Two of these form a ring inside a pressure vessel that stops the oil port from being pushed out of the mouth.

- Datum: the flat seat in the vessel, round a 35 mm mouth whose edge is rounded by 0.3.
- The pair lies in a pocket 42.3 mm across, with a 0.5 mm radius in its corner.
- The port's 30 mm shank passes through. Its head, 34.5 mm across with a 0.3 mm chamfer round its underside, rests on the pair 4.5 mm above the seat.
- Together they carry 19.8 kN at 206 bar.
- A 2 mm rubber cushion, moulded on top at 7 mm, hinges them. The pair goes in through the mouth folded double on that hinge.
- Surrounded by hydraulic oil, -20 to 80 °C.
- 8,000 a year.

Turning a whole ring from C45 tube and slitting it gives two halves that match in height, so both share the load. The 1.5 mm slit also leaves a gap in which the rubber can fold.

The ring is 42 mm across, 0.15 mm clear of the pocket all round. A bore of 30.3 clears the shank, and a 34.8 mm recess above 4.5 mm cups the head. With the head inside and the pocket outside, neither half can slip off the seat.

The head bears on about 148 mm², which gives 134 MPa, and the seat sees about 65. A 0.6 mm chamfer below clears the pocket's corner radius.

At 7 mm high plus rubber, the folded pair is about 18 mm thick and goes through the mouth lengthwise. A phosphate coat gives the rubber a key.

The model, in FreeCAD:

```python
"""Ring half. Two of them lie flat in the base's pocket and cup the port's head"""

import FreeCAD as App
import Part
from FreeCAD import Vector

EDGE = 0.3
RING_D, RING_BORE, RING_H, RING_EDGE, RING_GAP, LEDGE_D, LEDGE_Z = 42, 30.3, 7, 0.6, 1.5, 34.8, 4.5

# (radius, z) around the ring's section
section = [
    (RING_BORE / 2, 0),
    (RING_D / 2 - RING_EDGE, 0),
    (RING_D / 2, RING_EDGE),
    (RING_D / 2, RING_H),
    (LEDGE_D / 2, RING_H),
    (LEDGE_D / 2, LEDGE_Z),
    (RING_BORE / 2 + EDGE, LEDGE_Z),
    (RING_BORE / 2, LEDGE_Z - EDGE),
]
points = [Vector(0, -r, z) for r, z in section]
profile = Part.Face(Part.makePolygon(points + points[:1]))

# Half a turn from -y to +y, through +x
ring = profile.revolve(Vector(0, 0, 0), Vector(0, 0, 1), 180)
gap = Part.makeBox(RING_GAP, RING_D + 2, RING_H + 2, Vector(-RING_GAP / 2, -RING_D / 2 - 1, -1))

result = ring.cut(gap)
Part.show(result)
```
